Between the two side walls of a robot frame, whose inner faces are 141 mm each side of the centre line, a cross beam must carry bending of 1.0 kN m that presses its top together. It stands on a 6 mm floor plate and is welded to it and to both walls; heights here count from the plate's top. Two slots in the plate, 12.2 x 16.2 mm, lie 100 mm each side of the centre line. A tray lies 105 mm up.

A lift drive passes through the beam, 87 mm wide over its bushes and 72 mm high. Its axis is 65 mm right of centre and 53.4 mm up, and it dips 3 mm in use. It has to be lowered in from above. Afterwards a loose steel bar, 128 long, 16 wide and 12 mm high, closes the top over it and passes on 10 kN of thrust; two M6 screws 108 mm apart draw it down. The bar's ends are ground to m6 and have 1 mm chamfers at the bottom. Cable looms cross on the left. We need 300 a year.

An opening from above cuts the beam exactly where it is compressed, so the loose bar has to become part of it. I make the beam from 16 mm S235 plate, laser-cut, 104 mm high, with two tabs into the floor.

The gap is 87.8 mm wide and ends 11 mm above the floor plate, 3 to 4 mm under the drive at its lowest. The bar sits in a 128 x 12 mm recess whose shoulders take the 10 kN on about 175 mm2, some 57 MPa. Welding would spoil that fit, so the laser leaves stock, and seats and shoulders are milled and tapped afterwards in one set-up. The M6 threads run 20 mm deep.

On the left a 118 x 74 mm window passes the looms. It leaves 22 mm of plate above it: 10 kN on 352 mm2 is 28 MPa. The bar pushes 5.5 mm above the middle of this strip; if the strip takes that bending alone, 55 N m on 1291 mm3 adds 43 MPa. That makes some 71 MPa, and S235 yields at 235.

The part in CadQuery (millimetres):

```python
"""Pivot beam. x runs to the right from the centre line, y up from the ground, so the floor plate's top is at y = 31, and z through the beam's thickness."""

import cadquery as cq

DECK_THREAD = 20
BASE_Z = 25
BASE_T = 6
FLOOR = BASE_Z + BASE_T
WEB_Y = 141
CROSS_TOP = 136
BEAM_T = 16
BEAM_TOP = CROSS_TOP - 1
BEAM_GAP_Z = 42
STRUT_L = 128
STRUT_H = 12
STRUT_SCREWS = 108
TAB_W = 12
TAB_H = 5
WALL_TABS = (-100, 100)
BUSH_FLANGE = 1.5
SCREW_Y = 65
UNIT_W = 84
WELDED_PLAY = 0.4
CHEEK_Y = UNIT_W / 2 + BUSH_FLANGE + WELDED_PLAY  # half the width of the gap for the lift drive
STRUT_Z = BEAM_TOP - STRUT_H

# the lift drive is lowered into this gap, and the strut closes it
gap = (
    cq.Workplane("XY", origin=(SCREW_Y, BEAM_GAP_Z, 0))
    .box(2 * CHEEK_Y, BEAM_TOP - BEAM_GAP_Z, BEAM_T, centered=(True, False, False))
    .edges("|Z and <Y")
    .fillet(4)
)
strut_seat = cq.Workplane("XY", origin=(SCREW_Y, STRUT_Z, 0)).box(
    STRUT_L, STRUT_H, BEAM_T, centered=(True, False, False)
)  # H7, milled in the welded frame
cable_way = (
    cq.Workplane("XY", origin=(-64, 76, 0))
    .rect(118, 74)
    .extrude(BEAM_T)
    .edges("|Z")
    .fillet(8)
)
tabs = (
    cq.Workplane("XY")
    .pushPoints([(x, FLOOR - TAB_H / 2) for x in WALL_TABS])
    .rect(TAB_W, TAB_H)
    .extrude(BEAM_T)
)
strut_holes = (
    cq.Workplane("XZ", origin=(SCREW_Y, STRUT_Z, BEAM_T / 2))
    .rarray(STRUT_SCREWS, 1, 2, 1)
    .circle(3)
    .extrude(DECK_THREAD)
)

beam = (
    cq.Workplane("XY", origin=(0, FLOOR, 0))
    .box(2 * WEB_Y, BEAM_TOP - FLOOR, BEAM_T, centered=(True, False, False))
    .cut(gap)
    .cut(strut_seat)
    .cut(cable_way)
    .union(tabs)
    .cut(strut_holes)
)

result = beam
```
